Job: seal the battery hatch on the side of a spray robot's base. Fitters open this hatch to change cells, so the joint is made and broken over the robot's life.

The hatch is a steel plate, 126 × 82 mm and 3 mm thick, with R4 corners. It closes an opening of 100 × 60 mm with R3 corners in a machined iron face. Both are centred on the same point. Six M4 screws hold it, at (±56.5, ±35.5) and (0, ±35.5) mm from that point. Each can pull about 2 kN. Nothing else sets the gap.

Outside there is solvent vapour, overspray and thinner on a rag; inside, air at 2 mbar over the booth. IP65 is required. We build 200 robots a year with one hatch each.

Here the screws' force sets the squeeze, so the gasket must carry real pressure without flowing away or swelling in thinner. Expanded PTFE does both, though each opening then takes a new gasket.

The frame follows the plate, 126 × 82 mm, and the opening, 100 × 60 mm. Less the screw holes that leaves about 4,230 mm², so six screws at 2 kN press it with 12,000 / 4,230 = 2.8 MPa. At about 3 MPa I count on the 1.5 mm sheet settling to 1 mm, and the screws' torque is set for that.

The holes are Ø4.5, plain clearance for M4. On the long sides 3.25 mm of gasket remains both inside and outside each hole, so the seal runs unbroken past the screws. The frame is cut by knife from flat sheet, and its holes are punched. It mustn't go on a laser, whose heat turns PTFE into poisonous fluorine gases.

The part in CadQuery (millimetres):

```python
"""Hatch gasket."""

import cadquery as cq

GASKET_T = 1.5
BOARD_L = 96
BOARD_W = 56
HATCH_L = 126
HATCH_W = 82
HATCH_PLAY = 4
HATCH_SCREWS = (113, 71)
CLEARANCE_D = 4.5  # M4 screws


def panel(length, width, thickness, corner):
    return (
        cq.Workplane("XY")
        .rect(length, width)
        .extrude(thickness)
        .edges("|Z")
        .fillet(corner)
    )


t = GASKET_T
outline = panel(HATCH_L, HATCH_W, t, 4)
opening = panel(BOARD_L + HATCH_PLAY, BOARD_W + HATCH_PLAY, t, 3)
holes = (
    cq.Workplane("XY")
    .rarray(HATCH_SCREWS[0] / 2, HATCH_SCREWS[1], 3, 2)
    .circle(CLEARANCE_D / 2)
    .extrude(t)
)

result = outline.cut(opening).cut(holes)
```
